- Keeps a mobile robot's battery from sliding on the floor plate.
- Datum: battery centre, on top of the plate; x across, y along.
- Battery: 170 (x) × 230 (y) × 135 high, 6.8 kg. It rests on a 4 mm foam mat, and nothing under it may stand higher than the mat.
- Floor plate: steel, with M5 threads at x = ±70, y = ±90, and a 110 × 130 opening in the middle.
- Posts and a hold-down stand at x = ±90; stay inside them.
- Load: 20 N along y, from an emergency stop on a ramp. The hold-down takes upward loads.
- Dry, inside a closed base.
- 200 a year.

Sliding is the only load, so a shallow tray of 1.21 mm galvanised steel will do, cut by laser with four rims bent up. No welding or painting is needed.

The rims leave the battery 1.5 mm on every side. They stand 25 high. Even with the full 20 N at the top edge of an end rim, the bend sees only 20 × 25 / 40.8 = 12 MPa. Each rim ends 4 mm short of the corners, so the bends never meet.

Outside, the tray is 175.4 wide, which leaves 2.3 mm to the posts on each side. Four 5.5 mm holes match the plate's threads, and low button heads stay within the mat's thickness. A 100 × 120 window over the plate's opening saves about 0.11 kg.

The model, in CadQuery:

```python
"""Battery tray."""

import cadquery as cq

SKIN = 1.21
CLEAR = {3: 3.4, 4: 4.5, 5: 5.5, 6: 6.6}  # clearance holes, ISO 273
BATTERY = (170, 230, 135)
TRAY_RIM, TRAY_PLAY, TRAY_HOLES, TRAY_WINDOW = 25, 1.5, (140, 180), (100, 120)
RELIEF = 4


def folded(plane, half, rim, t):
    """Section of a folded strip: a channel with its outer faces at half and the inside radius one thickness."""
    return (
        cq.Workplane(plane)
        .moveTo(-half, rim)
        .lineTo(-half, 2 * t)
        .tangentArcPoint((2 * t, -2 * t))
        .lineTo(half - 2 * t, 0)
        .tangentArcPoint((2 * t, 2 * t))
        .lineTo(half, rim)
        .lineTo(half - t, rim)
        .lineTo(half - t, 2 * t)
        .tangentArcPoint((-t, -t))
        .lineTo(-half + 2 * t, t)
        .tangentArcPoint((-t, t))
        .lineTo(-half + t, rim)
        .close()
    )


TRAY_X, TRAY_Y = BATTERY[0] / 2 + TRAY_PLAY + SKIN, BATTERY[1] / 2 + TRAY_PLAY + SKIN

sides = folded("XZ", TRAY_X, TRAY_RIM, SKIN).extrude(TRAY_Y - RELIEF, both=True)
ends = folded("YZ", TRAY_Y, TRAY_RIM, SKIN).extrude(TRAY_X - RELIEF, both=True)

window = cq.Workplane("XY").rect(*TRAY_WINDOW).extrude(SKIN).edges("|Z").fillet(10)
holes = cq.Workplane("XY").rarray(*TRAY_HOLES, 2, 2).circle(CLEAR[5] / 2).extrude(SKIN)

result = sides.union(ends).cut(window).cut(holes)
```
